- Holds a small desktop robot arm to a teaching board; everything above turns on a fixed hub that stands on this part.
- Board: four M4 screws on a 58 mm square, centred on the turning axis.
- Hub, on top: base 32 mm across, with a centre pilot of 4.95 mm, 3 mm long, and a 3 mm dowel at (6, 6) that stands out 3 mm.
- Four M3 × 40 socket screws come up from below at 7 mm radius. Their threads are 3 mm deep and begin 34.2 mm above this part's top face. Heads are 3 mm high and must not touch the board.
- Tilting moment up to 4.7 N m; about the axis 0.92 N m from the drive, and about 3 when the arm is knocked.
- Room on the board, from the axis: 45 mm to each side and to the front, 75 mm to the rear.
- Indoors, dry. 500 a year.

The screw length settles the thickness. With 2 mm of plate under the heads, an M3 × 40 runs through all 3 mm of thread; with 3 mm it would stop just short. The heads need 3 mm, and I sink them 4. That makes 6 mm.

The plate is routed from PVC sheet, underside up, so that the counterbores and every hole come from one clamping. The 5 mm centre hole fits the hub's pilot, and a 3.1 mm hole takes the dowel.

The body is a disc of 73 mm with four ears reaching 38 mm from the centre lines, which leaves 6.75 mm of material outside each 4.5 mm bench hole. At 4.7 N m a pair of bench screws pulls with 81 N, 13 mm outside the hub's edge. On a section 65 × 6 mm that is about 2.7 MPa, little for PVC. A fan-shaped tail runs back to 66 mm.

The part in build123d (millimetres):

```python
"""Foot."""

import math
from build123d import *

M3_CLEAR = 3.2
M3_CLOSE = 3.1
M3_CBORE = 6
HORN_PITCH_R = 7
HORN_HOLES = [(HORN_PITCH_R, 0), (0, HORN_PITCH_R), (-HORN_PITCH_R, 0), (0, -HORN_PITCH_R)]
FOOT_T, FOOT_R, FOOT_HALF, FOOT_EAR_W = 6, 36.5, 38, 18
BENCH_PITCH, BENCH_HOLE = 58, 4.5
TAIL_R, TAIL_HALF, TAIL_NECK, TAIL_FLARE = 66, 33, 19, 47
FOOT_CBORE_DEPTH = 4
PILOT_HOLE = 5
DOWEL_AT = (6, 6)


def outline(*corners):
    """A polygon through (x, y, corner radius)."""
    with BuildSketch() as sketch:
        Polygon(*[c[:2] for c in corners], align=None)
        for x, y, radius in corners:
            if radius:
                fillet(sketch.vertices().sort_by_distance((x, y, 0))[0], radius)
    return sketch.sketch


def nearest(sketch, *points):
    """The corners of a sketch that lie nearest to these points."""
    return [sketch.vertices().sort_by_distance((*p, 0))[0] for p in points]


ear = FOOT_HALF - FOOT_EAR_W
with BuildPart() as foot:
    with BuildSketch() as plan:
        Circle(FOOT_R)
        for side in (-1, 1):
            flank = [(FOOT_HALF, side * FOOT_HALF, 4), (ear + 1, side * FOOT_HALF, 3), (ear - 6, side * (FOOT_HALF - 9), 0)]
            add(outline(*flank, (ear, side * 10, 0), (FOOT_HALF, side * 10, 0)))  # rear ear
            add(outline(*[(-x, y, r) for x, y, r in flank], (9 - FOOT_HALF, side * (ear - 6), 0), (-FOOT_HALF, side * (ear + 1), 3)))  # front ear
        with BuildSketch():
            tail = [(FOOT_HALF - 6, TAIL_NECK), (FOOT_HALF, TAIL_NECK), (TAIL_FLARE, TAIL_HALF), (TAIL_R, TAIL_HALF)]
            Polygon(*[(x, -y) for x, y in tail], *tail[::-1], align=None)
            Circle(TAIL_R, mode=Mode.INTERSECT)
        fillet(nearest(plan, (FOOT_HALF, -TAIL_NECK), (FOOT_HALF, TAIL_NECK)), 1.6)
        fillet([v for v in plan.vertices() if abs(math.hypot(v.X, v.Y) - FOOT_R) < 0.01 and v.X < ear + 6], 4)
    extrude(amount=FOOT_T)
    with GridLocations(BENCH_PITCH, BENCH_PITCH, 2, 2):
        Hole(BENCH_HOLE / 2)  # M4 bench screws
    Hole(PILOT_HOLE / 2)
    with Locations(DOWEL_AT):
        Hole(M3_CLOSE / 2)
    with Locations(-Plane.XY), Locations(*HORN_HOLES):
        CounterBoreHole(M3_CLEAR / 2, M3_CBORE / 2, FOOT_CBORE_DEPTH)

result = foot.part
```
